A stack of these sheets, 67 mm long, forms the iron core of a small motor's stator; 20,000 motors are built a year. An eight-pole magnet rotor of 29.0 mm turns inside it at up to 4,500 rpm. An aluminium frame bored to 54 mm is heated to 180 °C and dropped over the stack, and must still grip at 125 °C; a shoulder of 53 mm bore stops the stack. Twelve coils are wound in place by a needle that needs a lane of 1.2 mm. End insulators locate by 1 mm pegs at radius 25.7, on the four diagonals. The sheets are joined by laser seams that may not stand out from the rim.

At 4,500 rpm eight poles reverse the flux at 300 Hz, so the core must be thin, insulated sheet. M400-50A at 0.5 mm makes 67 mm with 134 sheets, and a progressive die suits millions of them.

The outside is 54.1 mm. At 125 °C the frame outgrows the steel by 11×10⁻⁶ × 54 × 105 = 0.062 mm, which leaves 0.038 mm of grip. The bore of 30 mm leaves 0.5 mm of air round the rotor.

Twelve teeth are 4 mm wide with parallel sides, so the slots widen outward and give the coils the room. The slot mouths are 2 mm, which passes the needle. Behind the slots remains a yoke of about 2.3 mm.

Four small round grooves in the rim take the weld seams below the surface. Four notches, 1.2 mm wide and open to the rim, take the pegs. Grooves and notches all lie behind teeth, where the yoke is deepest.

The part in build123d (millimetres):

```python
"""Lamination."""

import math
from build123d import *

SHEET, SLOTS, STATOR_BORE = 0.5, 12, 30
HALF_PITCH = 180 / SLOTS
TOOTH_W, SLOT_MOUTH, SLOT_NECK, SLOT_BOTTOM, SLOT_R = 4, 2, 16.3, 24.5, 0.55
FRAME_BORE = 54
SHEET_D, WELD_GROOVE_R = FRAME_BORE + 0.1, 0.7  # the frame still grips at its running heat
PEG_CIRCLE_R = 25.7
PEG_NOTCH = 1.2


def slope(angle):
    return math.tan(math.radians(angle))


def outline(points, plane=Plane.XY):
    """A closed outline through (x, y), or (x, y, corner radius)."""
    area = sum(a[0] * b[1] - a[1] * b[0] for a, b in zip(points, points[1:] + points[:1]))
    with BuildSketch(plane) as sketch:
        Polygon(*[p[:2] for p in (points if area > 0 else points[::-1])], align=None)
        for x, y, radius in (p for p in points if len(p) > 2):
            fillet(sketch.vertices().sort_by_distance((x, y, 0))[0], radius)
    return sketch.sketch


def slot_half_width(r):
    """Half a slot's width, r from the axis along its middle."""
    return r * slope(HALF_PITCH) - TOOTH_W / 2 / math.cos(math.radians(HALF_PITCH))


def slot_corners():
    side = [(STATOR_BORE / 2 - 1, SLOT_MOUTH / 2), (SLOT_NECK, SLOT_MOUTH / 2), (SLOT_NECK, slot_half_width(SLOT_NECK), 0.25), (SLOT_BOTTOM, slot_half_width(SLOT_BOTTOM), SLOT_R)]
    return [(x, -y, *r) for x, y, *r in side] + side[::-1]


def slots_and_bore(bore):
    with BuildSketch() as sketch:
        Circle(bore / 2)
        slot = outline(slot_corners())
        with PolarLocations(0, SLOTS):
            add(slot)
    return sketch.sketch


def lamination_outline():
    with BuildSketch() as sketch:
        Circle(SHEET_D / 2)
        with PolarLocations(SHEET_D / 2, 4, HALF_PITCH):
            Circle(WELD_GROOVE_R, mode=Mode.SUBTRACT)
        with PolarLocations(PEG_CIRCLE_R + 1, 4, 45):
            SlotCenterToCenter(2, PEG_NOTCH, mode=Mode.SUBTRACT)  # for the insulators' pegs
    return sketch.sketch


with BuildPart() as lamination:
    extrude(lamination_outline(), SHEET)
    extrude(slots_and_bore(STATOR_BORE), SHEET, mode=Mode.SUBTRACT)

result = lamination.part
```
